The front of a submersible's side guard must shield a 105 mm lamp, centred 188 mm out from the centre line at the hull's mid height, from a 200 N knock from ahead. In the guard's upright front plane, with "out" from the centre line and heights from mid height, it is welded to members notched for 14 mm round stock: one above at 134 mm out, 106 mm up, one at 255 mm out, 58 mm up, and a bracket at 157 mm out, 118 mm down. The vehicle is heavy astern, so weight here is welcome; it lives in seawater, and 50 are made a year.

The three joints lie on one smooth path: a level run at the top, a half circle of 112 mm radius and a short level run at the bottom. So the hoop is a single 180 degree bend, with 43 mm straight at one end and 14 mm at the other, and it passes well outside the lamp.

The notches fix the diameter at 14 mm but leave the choice of tube or bar. I take solid 316 bar. It weighs about 0.5 kg, where a tube with a 1 mm wall would weigh 0.13 kg, and the difference helps to balance the stern.

It is also stiffer against knocks. The longest free length is about 250 mm; 200 N in its middle gives 12.5 N m, or some 46 MPa in bar and 100 MPa in tube. The ends are chamfered by 1.5 mm, since they stay exposed. After welding the hoop is polished with the guard.

The model, in CadQuery:

```python
"""Hoop. The bow's hoop is solid bar: it takes the knocks, and its weight balances the thrusters astern."""

import cadquery as cq

TUBE_D = 14
PLUG_HEAD = 3
HOOP_CHAMFER = 1.5
HOOP_X = 163
HOOP_TOP = 106
HOOP_R = 112
HOOP_START = 123
HOOP_END = 152

path = (
    cq.Workplane("XZ")
    .moveTo(HOOP_START - PLUG_HEAD, HOOP_TOP)
    .lineTo(HOOP_X, HOOP_TOP)
    .threePointArc((HOOP_X + HOOP_R, HOOP_TOP - HOOP_R), (HOOP_X, HOOP_TOP - 2 * HOOP_R))
    .lineTo(HOOP_END - PLUG_HEAD, HOOP_TOP - 2 * HOOP_R)
)
hoop = (
    cq.Workplane("YZ", origin=(HOOP_START - PLUG_HEAD, 0, HOOP_TOP))
    .circle(TUBE_D / 2)
    .sweep(path)
    .faces("%PLANE")
    .edges()
    .chamfer(HOOP_CHAMFER)
)

result = hoop
```
